One shaft carries the whole rotor of a 0.4 kW servo motor. Stations in mm from the mounting face, rearward positive.

- Coupling: 19 k6 from -35 to -5, plain, against a square shoulder; M6 thread in the end.
- Seal lip for 20 mm at about -1.7.
- Front bearing, 20 mm bore, 7 to 21, pushed on from the drive end; 1.2 mm circlip before it.
- Brake magnet: 28 mm bore to station 52.
- Brake hub: 22 mm bore, 52.5 to 62.9, key 6 x 6 x 10.
- Balance rings, 20.1 mm bore, 63 to 70 and 115 to 122; rotor stack between them, 20 mm bore, key 6 x 6 x 40.
- Rear bearing, 15 mm bore, 150 to 161; shield hole 16 mm behind it.
- Encoder: 8 mm bore from 170, M4 screw, fixed in angle to the keys.
- Loads: 392 N radial at -20, 147 N axial, 4.4 N m, 4000 rpm.
- 20,000 a year.

Everything on this shaft must run true to two bearings, so it is turned from C45 bar and all seats are ground between centres. Strength is no issue: at the 19 mm circlip groove, 392 N on a 27 mm arm gives 16 MPa.

A 26 mm collar from 21 to 52.5 passes the brake's 28 mm bore and is the shoulder for both front bearing and hub. Behind it the seats step down, from 22 to 20 to 15 to 8 mm, so hub, rings, rotor stack and rear bearing go on from the rear. The hub's seat is 0.03 mm under size for a slip fit, and the stack's 0.04 mm over for a press fit.

In front, the seal's track is 19.95 mm, so the bearing passes without scoring it. At 4000 rpm the lip runs at 4.2 m/s, which calls for 55 HRC; plain C45 bar has less than 25, and the lip would wear a groove in it and leak. So the track is induction-hardened to at least 55 HRC from -4 to 2, then ground, with at least 0.5 mm of hard depth left. The shoulder at -5 and the circlip groove stay outside the hard band. Both keyways and the flat on the encoder's stub lie in one line, which sets the encoder to the magnets. The shoulder at -5 is left square for the coupling. Three small notches in the end face take the grinder's driver.

The model, in CadQuery:

```python
"""Shaft."""

import math
import cadquery as cq

LEAD = 0.5
SHAFT_D, SHAFT_OUT, SHAFT_USABLE = 19, 35, 30
CENTRE_MOUTH, CENTRE_BORE, CENTRE_BORE_DEPTH, CENTRE_THREAD = 9.6, 6.4, 5, 16
MARK_R, MARK_L, MARK_DEPTH, MARK_ANGLE = 6.8, 1.4, 0.25, 105       # three notches for the grinder's face driver
SEAL_TRACK_D = 19.95             # the bearing passes over it without scoring it; induction-hardened to at least 55 HRC from z = -4 to 2
FRONT_BEARING, REAR_BEARING = (20, 47, 14), (15, 35, 11)           # 6204 and 6202: bore, outside, width
FRONT_BEARING_Z, REAR_BEARING_Z = 7, 150
RETAINER_Z = FRONT_BEARING_Z + FRONT_BEARING[2]
DECK_Z = RETAINER_Z - 0.2                                          # the face in the housing that the brake stands on
CLIP_GROOVE_D = 19
CLIP_T = 1.2
SHEET_T = 0.5
SHEETS = 90
STACK_Z = 70
STACK_L = SHEETS * SHEET_T
STACK_END_Z = STACK_Z + STACK_L
RING_T = 7
COLLAR_D, HUB_SEAT_D, CORE_SEAT_D, TAIL_SHAFT_D, NECK_D, STUB_D = 26, 22, 20, 19.5, 12, 8
PRESS = 0.04
K_FIT = 0.01
HUB_FIT = 0.03
STUB_PLAY = 0.02
STUB_MOUTH = 5
KEY_W = 6
KEY_SINK = 3.5
HUB_KEY_L = 10
CORE_KEY_L = 40
FOOT_H = 3.7
BRAKE_BODY_T = 23
AIR_GAP = 0.2
ARMATURE_T = 4.3
BRAKE_Z = DECK_Z + FOOT_H        # the brake's magnet stands on feet
POLE_Z = BRAKE_Z + BRAKE_BODY_T
DISC_Z = POLE_Z + AIR_GAP + ARMATURE_T
HUB_Z = DISC_Z + 0.5
ENCODER_Z = 170
STUB_L = 12
STUB_FLAT_Y, STUB_FLAT_L = 3.5, 9        # in line with the keyways, so that the encoder's U track stands to the magnets
PITCH = {3: 0.5, 4: 0.7, 5: 0.8, 6: 1}
STUB_THREAD = 11.5


def tan(angle):
    return math.tan(math.radians(angle))


def drill_depth(d, thread):
    return thread + 3 * PITCH[d]


def turned(*points):
    """A half section of (radius, z) corners, revolved about the shaft's axis."""
    return cq.Workplane("XZ").polyline(points).close().revolve(360, (0, 0, 0), (0, 1, 0))


def band(inner, outer, start, end):
    return turned((inner, start), (outer, start), (outer, end), (inner, end))


def tapped(d, thread):
    """A tapped hole that runs down from z = 0 and ends in the drill's point."""
    core, depth = (d - PITCH[d]) / 2, drill_depth(d, thread)
    return turned((0, 0), (d / 2, 0), (d / 2, -thread), (core, -thread), (core, -depth), (0, -depth - core / tan(70)))


RING_Z = STACK_Z - RING_T
SHAFT_END_Z = ENCODER_Z + STUB_L
KEYS = ((HUB_SEAT_D, (HUB_Z + RING_Z) / 2, HUB_KEY_L), (CORE_SEAT_D, STACK_Z + STACK_L / 2, CORE_KEY_L))      # seat, middle, length
SHAFT_STEPS = [
    (SHAFT_D + K_FIT, -SHAFT_OUT, SHAFT_USABLE - SHAFT_OUT),
    (FRONT_BEARING[0] + K_FIT, SHAFT_USABLE - SHAFT_OUT, RETAINER_Z),
    (COLLAR_D, RETAINER_Z, HUB_Z),
    (HUB_SEAT_D - HUB_FIT, HUB_Z, RING_Z),
    (CORE_SEAT_D + PRESS, RING_Z, STACK_END_Z + RING_T + 1),
    (TAIL_SHAFT_D, STACK_END_Z + RING_T + 1, REAR_BEARING_Z),
    (REAR_BEARING[0] + K_FIT, REAR_BEARING_Z, REAR_BEARING_Z + REAR_BEARING[2] + 1),
    (NECK_D, REAR_BEARING_Z + REAR_BEARING[2] + 1, ENCODER_Z),
    (STUB_D - STUB_PLAY, ENCODER_Z, SHAFT_END_Z),
]


def shaft_outline():
    """Corners of the shaft from its drive end rearward; each outer edge has its chamfer, but for the square shoulder that a coupling stops on."""
    corners = []
    for k, (d, start, end) in enumerate(SHAFT_STEPS):
        r = d / 2
        before = SHAFT_STEPS[k - 1][0] / 2 if k else 0
        after = SHAFT_STEPS[k + 1][0] / 2 if k + 1 < len(SHAFT_STEPS) else 0
        if before > r or k == 1:
            corners.append((r, start))
        else:
            edge = 0.8 if k == 0 else 0.3
            corners += [(r - edge, start), (r, start + edge)]
        if after > r:
            corners.append((r, end))
        elif r - after < 2 * LEAD:
            corners.append((r, end - 1))
        else:
            corners += [(r, end - 0.3), (r - 0.3, end)]
    return corners


part = (
    turned((0, -SHAFT_OUT), *shaft_outline(), (0, SHAFT_END_Z))
    .cut(band(SEAL_TRACK_D / 2, COLLAR_D, SHAFT_USABLE - SHAFT_OUT, FRONT_BEARING_Z))
    .cut(band(CLIP_GROOVE_D / 2, COLLAR_D, FRONT_BEARING_Z - CLIP_T - 0.1, FRONT_BEARING_Z))
)

part = part.cut(tapped(6, CENTRE_THREAD).rotate((0, 0, 0), (1, 0, 0), 180).translate((0, 0, -SHAFT_OUT)))
cone = (CENTRE_MOUTH - CENTRE_BORE) / 2 / tan(30)
part = part.cut(turned(
    (0, -SHAFT_OUT), (CENTRE_MOUTH / 2, -SHAFT_OUT), (CENTRE_BORE / 2, cone - SHAFT_OUT), (CENTRE_BORE / 2, CENTRE_BORE_DEPTH - SHAFT_OUT),
    (0, CENTRE_BORE_DEPTH + CENTRE_BORE / 2 / tan(70) - SHAFT_OUT),
))

part = part.cut(tapped(4, STUB_THREAD).translate((0, 0, SHAFT_END_Z)))
part = part.cut(turned((0, SHAFT_END_Z - STUB_MOUTH / 2 / tan(30)), (STUB_MOUTH / 2, SHAFT_END_Z), (0, SHAFT_END_Z)))

for seat, middle, length in KEYS:
    part = part.cut(cq.Workplane("ZX", origin=(0, seat / 2 - KEY_SINK, middle)).slot2D(length, KEY_W).extrude(KEY_W))

part = part.cut(cq.Workplane("ZX", origin=(0, STUB_FLAT_Y, SHAFT_END_Z)).rect(2 * STUB_FLAT_L, STUB_D).extrude(STUB_D))

marks = (
    cq.Workplane("XY", origin=(0, 0, -SHAFT_OUT))
    .polarArray(MARK_R, MARK_ANGLE, 360, 3)
    .slot2D(MARK_L + 2 * MARK_DEPTH, 2 * MARK_DEPTH)
    .extrude(MARK_DEPTH - 0.02, taper=45)
)
result = part.cut(marks)
```
